A drone's top hatch closes an opening in a 1.4 mm plastic shell. This piece supports the opening's rear end. Datum: the middle of the opening's rear edge, seen from above, on the shells' seam plane; x forward.

- Opening: 160 mm wide, rear corners of 35 mm radius. The next length of support begins at x = 170.
- Shell, outside: half-width 97.5 mm and height 93.1 mm at x = −1; 110 and 97.1 mm at x = 170; superellipse exponent about 2.7, its half-width shrinking by 0.035 mm per mm of height (2° of draft).
- A plywood plate, top face at z = 2, can carry it. At the opening's rear edge it is only a rim, 16 mm wide, along each side of the shell.
- One M4 hatch screw at x = 14 on the centreline, square to the skin, into a 6 mm insert.
- Foam seal, 4 × 2 mm, its outer edge 1.5 mm inside the opening; squeeze it to 1.4 mm.
- In flight, suction on the whole hatch is about 20 N.
- Bonded in; 100 a year.

The cut-out leaves the shell's rear edge as a free strip of thin sheet. The seat therefore does two jobs: it carries the hatch, and it holds that edge up.

A ledge 2.6 mm thick follows the opening, from 7 mm outside its edge, where it is glued under the shell, to 8.5 mm inside. A groove 5 mm wide holds the tape. Its floor lies 2.8 mm below the outer skin, so a 1.4 mm hatch leaves 1.4 mm for the foam.

At the rear edge an arch runs from side to side and stands on the plywood plate. It is a 14 mm band stiffened by a 3 mm web about 17 mm deep, so pressing on the hatch's rear edge loads mainly the plate and not the sheet.

The screw has an 11 mm boss for its insert. Suction is trifling; the curved, grooved shape decides the process, powder-printed nylon.

The part in build123d (millimetres):

```python
"""Rear hatch seat. x = 0 lies 280 mm ahead of the opening's rear edge, the brief's datum; z = 0 is the shells' seam plane."""

import math
from bisect import bisect
from functools import cache
from build123d import *

SIDES = LEFT, RIGHT = 1, -1
UPPER = 1
BOND = 0.16  # twice the glue line between the shell and this seat
PLAY = 0.2  # on the size of a printed or laser-cut seat
INSERT_LENGTH = {3: 6, 4: 6}  # brass heat-set inserts
AXIS_Z = 260  # more than the part's reach in y and z, for the shapes that cut it
NOSE_X, TAIL_X = 390, -900
HULL = [  # x, half width, height above and below the seam plane, fullness above and below (2 is an ellipse)
    (TAIL_X, 35, 35, 35, 2, 2), (-850, 41, 48, 37, 2.3, 2.1), (-780, 47, 59, 42, 2.4, 2.2), (-650, 59, 72, 54, 2.6, 2.3),
    (-450, 80, 86, 74, 2.7, 2.4), (-250, 100, 94, 86, 2.7, 2.5), (-50, 112, 98, 88, 2.6, 2.5), (80, 113, 99, 87, 2.6, 2.5),
    (180, 105, 95, 80, 2.5, 2.4), (260, 91, 86, 69, 2.4, 2.3), (320, 72, 72, 56, 2.3, 2.2), (365, 49, 52, 42, 2.1, 2.1), (NOSE_X, 32, 32, 32, 2, 2)]
STATIONS = [TAIL_X, -885, -868, -850, -828, -805, -780, *range(-750, 151, 50), 180, 210, 235, 260, 280, 300, 320, 335, 350, 365, 378, NOSE_X]
HULL_DRAFT = 2  # at the parting
SHELL = 1.4
HATCH_FRONT = 265
HATCH_REAR = -280
HATCH_WIDTH = 160
HATCH_R = 35
HATCH_SCREW_IN, HATCH_SIDE_SCREW_X, HATCH_SIDE_TURN, HATCH_BOSS = 14, 92, 55, 11
SEAT_OUT, SEAT_WALL, SEAT_WEB, SEAT_WEB_THICK = 7, 2.6, 21, 3
LEDGE, LEDGE_JOINT_X = 8.5, 110  # it runs all round under the hatch's edge, in three lengths
SEAL_IN, SEAL_WIDTH, SEAL_THICK, SEAL_SQUEEZE = 1.5, 4, 2, 0.6  # foam tape in a groove of the ledge
CRUTCH = 4
SPAN = 3000
DOWN = (Align.CENTER, Align.CENTER, Align.MAX)


def curve(points):
    return Edge.make_spline(points, parameters=list(range(len(points))))


def closed(*chains):
    """A face bounded by smooth curves through these chains of points, joined by straight lines."""
    edges = []
    for chain, following in zip(chains, [*chains[1:], chains[0]]):
        if len(chain) > 1:
            edges.append(curve(chain))
        if (chain[-1] - following[0]).length > 1e-6:
            edges.append(Edge.make_line(chain[-1], following[0]))
    return Face(Wire(edges))


def hull_row(x):
    """The sizes of HULL at x, on curves that never overshoot its rows."""
    rates = [[(v - u) / (b[0] - a[0]) for u, v in zip(a, b)] for a, b in zip(HULL, HULL[1:])]
    slopes = [rates[0], *([2 * p * q / (p + q) if p * q > 0 else 0 for p, q in zip(a, b)] for a, b in zip(rates, rates[1:])), rates[-1]]
    k = min(max(bisect([row[0] for row in HULL], x) - 1, 0), len(HULL) - 2)
    step = HULL[k + 1][0] - HULL[k][0]
    t = (x - HULL[k][0]) / step
    return [(1 + 2 * t) * (1 - t) ** 2 * a + t * (1 - t) ** 2 * step * p + t * t * (3 - 2 * t) * b + t * t * (t - 1) * step * q
            for a, b, p, q in zip(HULL[k], HULL[k + 1], slopes[k], slopes[k + 1])][1:]


def hull_point(x, half, turn):
    """A point of the upper or lower skin; turn runs from 0 at the left seam to 180 at the right."""
    width, up, down, full_up, full_down = hull_row(x)
    height, full = (up, full_up) if half == UPPER else (down, full_down)
    c, s = math.cos(math.radians(turn)), math.sin(math.radians(turn))
    r = (abs(c) ** full + abs(s) ** full) ** (-1 / full)
    return Vector(x, (width - math.tan(math.radians(HULL_DRAFT)) * height * r * s) * r * c, half * height * r * s)


def hull_normal(x, half, turn):
    along = hull_point(x + 1, half, turn) - hull_point(x - 1, half, turn)
    across = hull_point(x, half, turn + 0.1) - hull_point(x, half, turn - 0.1)
    return across.cross(along).normalized() * half


def on_hull(x, half, turn=90):
    return Location(Plane(hull_point(x, half, turn), z_dir=hull_normal(x, half, turn)))


@cache
def hull_line(x, half, inset=0, count=16):
    """Points from seam to seam at x, so far inside the skin."""
    points = []
    for k in range(count + 1):
        normal = hull_normal(x, half, 180 * k / count)
        inward = Vector(0, normal.Y, normal.Z if 0 < k < count else 0)
        points.append(hull_point(x, half, 180 * k / count) - inward * (inset / inward.length ** 2))
    return points


@cache
def hull_skin(half, outer=0, inner=SHELL):
    with BuildPart() as skin:
        loft([closed(hull_line(x, half, outer), hull_line(x, half, inner)[::-1]) for x in STATIONS])
    return skin.part


def hatch_outline(gap=0):
    with BuildSketch() as outline:
        with Locations(((HATCH_FRONT + HATCH_REAR) / 2, 0)):
            RectangleRounded(HATCH_FRONT - HATCH_REAR - 2 * gap, HATCH_WIDTH - 2 * gap, HATCH_R - gap)
    return outline.sketch


HATCH_SCREWS = [on_hull(HATCH_FRONT - HATCH_SCREW_IN, UPPER), on_hull(HATCH_REAR + HATCH_SCREW_IN, UPPER),
                *(on_hull(end * HATCH_SIDE_SCREW_X, UPPER, turn) for end in SIDES for turn in (HATCH_SIDE_TURN, 180 - HATCH_SIDE_TURN))]


def hatch_band(outer, inner):
    """A band that follows the hatch's opening in plan, between these distances inside its edge."""
    with BuildSketch() as band:
        add(hatch_outline(outer))
        add(hatch_outline(inner), mode=Mode.SUBTRACT)
    return band.sketch


SEAL_FLOOR = SHELL + SEAL_THICK - SEAL_SQUEEZE  # under the outside of the skin
rear = TAIL_X
front = -LEDGE_JOINT_X
screws = HATCH_SCREWS[1:2]
arch = HATCH_REAR - 1
legs = True

under = SHELL + BOND / 2
with BuildSketch() as plan:
    add(hatch_band(-SEAT_OUT, LEDGE))
    with Locations((arch, 0)):
        Rectangle(2 * SEAT_OUT, 2 * AXIS_Z if legs else HATCH_WIDTH)
    for screw in screws:
        with Locations((screw.position.X, screw.position.Y)):
            RectangleRounded(HATCH_BOSS + 2, 2 * HATCH_BOSS, 5, rotation=90 * legs)
    with Locations(((rear + front) / 2, 0)):
        Rectangle(front - rear - PLAY, 2 * AXIS_Z, mode=Mode.INTERSECT)
with BuildPart() as groove:
    add(hull_skin(UPPER, 0, SEAL_FLOOR))
    extrude(hatch_band(SEAL_IN - 0.5, SEAL_IN + SEAL_WIDTH + 0.5), amount=AXIS_Z, mode=Mode.INTERSECT)
with BuildPart() as web:
    extrude(closed(hull_line(arch, UPPER, under + SEAT_WALL - 0.6), hull_line(arch, UPPER, SEAT_WEB if legs else SEAT_WEB / 2)[::-1]), amount=SEAT_WEB_THICK / 2, both=True)
    if not legs:
        Box(SPAN, HATCH_WIDTH, 2 * AXIS_Z, mode=Mode.INTERSECT)
with BuildPart() as seat:
    add(hull_skin(UPPER, under, under + SEAT_WALL))
    extrude(plan.sketch, amount=2 * AXIS_Z, both=True, mode=Mode.INTERSECT)
    add(groove.part, mode=Mode.SUBTRACT)
    add(web.part)
    for screw in screws:
        with Locations(screw * Pos(0, 0, -under - SEAT_WALL + 0.6)):
            Cylinder(HATCH_BOSS / 2, INSERT_LENGTH[4], align=DOWN)
        with Locations(screw):
            Cylinder(2.5, 20, align=DOWN, mode=Mode.SUBTRACT)
    split(bisect_by=Plane.XY.offset(CRUTCH / 2))

result = seat.part
```
